A clock's glass is held under a screwed bezel, and the screws must not load the glass. Design the stop that sets the gap between the bezel and the plate below.

All round one axis:
- Glass: 144 mm across, 2 mm thick, between two foam rings of 146 mm outside diameter, each 1.5 mm thick when free. The foam must end up squeezed by 25 to 40%.
- Bezel: its inner face is flat out to 163 mm diameter, where an inside corner radius begins.
- Eight M5 screws on a 152 mm circle pass through, evenly spaced. Each is tightened to 2 N m, about 2 kN, under a collar 11.5 mm across.

It is hidden once fitted, indoors. Yearly need: 2,000.

The foam sets the thickness. At 25 to 40% squeeze each ring ends between 0.9 and 1.1 mm, so with 2 mm of glass the stop must be 3.8 to 4.25 mm thick. A 4 mm sheet gives 33%.

I choose aluminium 5052-H32, cut by laser and tumbled to take off the burrs. It is light and needs no paint in this place. Under each collar about 56 mm² of ring carries the 2 kN, or 36 MPa, against a yield near 190.

The ring runs from 146 mm, round the foam, to 163 mm, where the bezel's corner begins. The 5.5 mm screw holes would leave a web of only 0.25 mm toward the glass. I open each hole inward as a notch instead, since so thin a web would burn or break away. Outside each hole 2.75 mm remains.

CAD program (CadQuery, mm):

```python
"""Glazing ring. A metal stop round the lens: it takes the force of the bezel screws, tightened to 2 N m, off the glass."""

import cadquery as cq

sides = 8
half_side = 180 / sides  # half the angle between screws; the first stands this far from the X axis
bezel_d, bezel_edge = 169, 3
bezel_circle = 152
m5_clear = 5.5
lens_d, lens_t, lens_room = 144, 2, 1
gasket_fitted = 1
gasket_d = lens_d + 2 * lens_room
glazing_t = lens_t + 2 * gasket_fitted

ring = (
    cq.Workplane("XY")
    .circle(bezel_d / 2 - bezel_edge)
    .circle(gasket_d / 2)
    .extrude(glazing_t)
    # screw slots, open to the bore
    .polarArray((bezel_circle - m5_clear) / 2, half_side, 360, sides)
    .slot2D(2 * m5_clear, m5_clear)
    .cutBlind(glazing_t)
)

result = ring
```
